- Lower cover of a charging dock with a mains charger inside.
- Datum: centre of the oval tower, top of the steel foot; the robot comes from −X, the wall is at +42 mm.
- Foot: 348 wide, forward to x = −95.
- Contact block: 66 × 104 × 25 high, centred at x = −76. Its leads run back along the foot.
- Charger: 56 × 164 × 44 high, centred; sheds about 15 W.
- Waist ring above: 332 × 68 inside, 338 × 74 outside, lower edge 123 up. It presses this cover on to the foot.
- Cable gland, M12 with locknut: on the −Y end, 69 up.
- Two stick-on buffers at y = ±60, 65 up, take the robot's push, 110 N together.
- The robot's underside clears the foot by 33.
- Fingers must not reach live parts. Yearly need: 3,000.

Because mains is inside, I use flame-retardant ABS, injection moulded with a 3 mm wall. Tower cover and floor wedge are one piece, so there is no seam where the robot drives on.

The oval tower leans 0.6 degrees for release. In front of it a wedge covers the foot. It is 4 mm high at the front edge and rises at 7 degrees, far below the robot. A gap in it frames the contact block, and a small arch behind passes the leads.

Two rows of 23 slots, each 3 × 24 mm, let in cooling air through about 3,200 mm². They face the robot, since the back stands against the wall, and they are too narrow for a finger.

A 3 mm high spigot on top enters the waist ring with 0.7 mm to spare and centres it. The ring holds the skirt down, so no screws show. Round the gland's hole the wall is flat inside and out, so that gland and locknut seat squarely on a curved end.

The part in CadQuery (millimetres):

```python
"""Dock skirt. Z is measured from the floor: the brief's datum, the top of the foot, lies at Z = 8."""

import math
import cadquery as cq

HALF_LENGTH = 250
WALL = 3
RIB_COVE = 0.8  # inside corners under the wedge's top
SEAT_COVE = 0.5  # at the spigot's root, which the waist ring's edge lies close to, and along the wedge's top
ARCH_LEAN = 3  # sides of openings in upright walls, along which the halves of a mould shut on each other
DOCK_X = 315
DOCK_WIDTH = 348
DOCK_DEPTH = 84
DOCK_DRAFT = 0.6
WAIST_Z = (131, 149)
WAIST_INSET = 5
FOOT_Z = 4
FOOT_T = 4
FOOT_TOP = FOOT_Z + FOOT_T
FOOT_FRONT_X = 220
TOE_Z = 12
TOE_SLOPE = 7
VENT = (24, 3)
VENT_PITCH = 7
VENT_ROWS = (49, 98)
BLOCK = (66, 104, 25)
LEAD_ARCH_Z = FOOT_TOP + 14  # the leads pass under it from the block into the skirt
CORD_Z = 77
CORD_THREAD = 12  # M12 x 1.5 cable gland
CORD_FLAT = 1.2


def slope(degrees):
    return math.tan(math.radians(degrees))


def peg(d, root_z, tip_z, draft=1):
    """A drafted round boss or core, d across at its root."""
    length = abs(tip_z - root_z)
    return cq.Solid.makeCone(
        d / 2, d / 2 - length * slope(draft), length, cq.Vector(0, 0, root_z), cq.Vector(0, 0, tip_z - root_z)
    )


def space_above(plane, offset):
    """All that lies on the outer side of a plane, moved by offset along its normal."""
    size = 2 * HALF_LENGTH
    return cq.Workplane(plane).workplane(offset=offset).rect(size, size).extrude(size)


def archway(half_width, low_z, top_z, radius):
    """An opening toward -X that is open at the bottom."""
    top = half_width - (top_z - low_z) * slope(ARCH_LEAN)
    return (
        cq.Workplane("YZ")
        .polyline([(-half_width, low_z), (half_width, low_z), (top, top_z), (-top, top_z)])
        .close()
        .extrude(-HALF_LENGTH)
        .edges("|X and >Z")
        .fillet(radius)
    )


def dock_form(low_z, top_z, inset, edge_r=0):
    """The dock's oval tower between two heights."""
    top_inset = inset + (top_z - low_z) * slope(DOCK_DRAFT)
    form = (
        cq.Workplane("XY", origin=(0, 0, low_z))
        .slot2D(DOCK_WIDTH - 2 * inset, DOCK_DEPTH - 2 * inset, 90)
        .workplane(offset=top_z - low_z)
        .slot2D(DOCK_WIDTH - 2 * top_inset, DOCK_DEPTH - 2 * top_inset, 90)
        .loft(ruled=True)
    )
    if edge_r:
        form = form.edges(">Z").fillet(edge_r)
    return form


def lead_arch():
    return archway(12, FOOT_TOP - 1, LEAD_ARCH_Z, 5)


def skirt_plane(x, y, z, way):
    """Tangent to the skirt above a point of its foot; Z points outward, along way."""
    lean = (z - FOOT_TOP) * slope(DOCK_DRAFT)
    return cq.Plane(
        origin=(x - way[0] * lean, y - way[1] * lean, z),
        xDir=(-way[1], way[0], 0),
        normal=(way[0], way[1], slope(DOCK_DRAFT)),
    )


TOE_TOP = cq.Plane(origin=(FOOT_FRONT_X - DOCK_X, 0, TOE_Z), xDir=(0, 1, 0), normal=(-slope(TOE_SLOPE), 0, 1))
CORD_SEAT = cq.Workplane(skirt_plane(0, -DOCK_WIDTH / 2, CORD_Z, (0, -1))).workplane(offset=-CORD_FLAT).plane


def toe_form(wall):
    """The wedge in which the skirt runs out over the foot."""
    front_x, back_x = FOOT_FRONT_X - DOCK_X, -8
    outlines = []
    for z in (FOOT_TOP - wall, FOOT_TOP + 20):
        inset = wall + (z - FOOT_TOP) * slope(2)
        outline = (
            cq.Sketch()
            .rect(back_x - front_x - 2 * inset, DOCK_WIDTH - 3 - 2 * inset)
            .vertices("<X")
            .fillet(25 - inset)
        )
        outlines.append(outline.moved(cq.Location(cq.Vector((front_x + back_x) / 2, 0, z))))
    form = cq.Workplane("XY").placeSketch(*outlines).loft(ruled=True).cut(space_above(TOE_TOP, -wall))
    if wall:
        form = form.faces(">Z").edges("not >X").fillet(RIB_COVE)
    return form


def block_way():
    """The gap in the toe for the contact block."""
    way = archway(BLOCK[1] / 2 + 1, FOOT_TOP - 1, FOOT_TOP + BLOCK[2], 5)
    return way.translate((-DOCK_DEPTH / 2 - 0.5, 0, 0))


def skirt_room():
    return (
        dock_form(FOOT_TOP - 1, WAIST_Z[0] - WALL, WALL, 1)
        .cut(space_above(CORD_SEAT, -WALL))  # a flat for the gland's nut
        .union(dock_form(WAIST_Z[0] - 2 * WALL, WAIST_Z[0] + WALL, WAIST_INSET + 2 * WALL))
        .union(toe_form(WALL))
    )


skirt = dock_form(FOOT_TOP, WAIST_Z[0], 0, 3.5).union(
    dock_form(WAIST_Z[0] - 1, WAIST_Z[0] + WALL, WAIST_INSET + WALL + 0.7)  # spigot for the waist
)
spigot_root = skirt.faces("|Z").faces(">Z[-2]").val().innerWires()[0]
skirt = skirt.newObject(spigot_root.Edges()).fillet(SEAT_COVE)

# the wedge's top, along the tower and along its front
skirt = (
    skirt.union(toe_form(0))
    .faces(cq.selectors.ParallelDirSelector(TOE_TOP.zDir))
    .edges("|Y")
    .sort(lambda e: -e.Center().x)
    .fillet(SEAT_COVE)
)

skirt = skirt.cut(skirt_room()).cut(block_way()).cut(lead_arch())

skirt = skirt.cut(cq.Workplane(obj=peg(19, 0, 3, -5).moved(CORD_SEAT.location)))
skirt = skirt.cut(cq.Workplane(obj=peg(CORD_THREAD + 0.5, 0, -WALL - 1, 2).moved(CORD_SEAT.location)))

# air inlets, behind the robot
vents = (
    cq.Workplane("YZ", origin=(0, 0, sum(VENT_ROWS) / 2))
    .rarray(VENT_PITCH, VENT_ROWS[1] - VENT_ROWS[0], 23, 2)
    .slot2D(*VENT, 90)
    .extrude(-DOCK_DEPTH)
)

result = skirt.cut(vents)
```
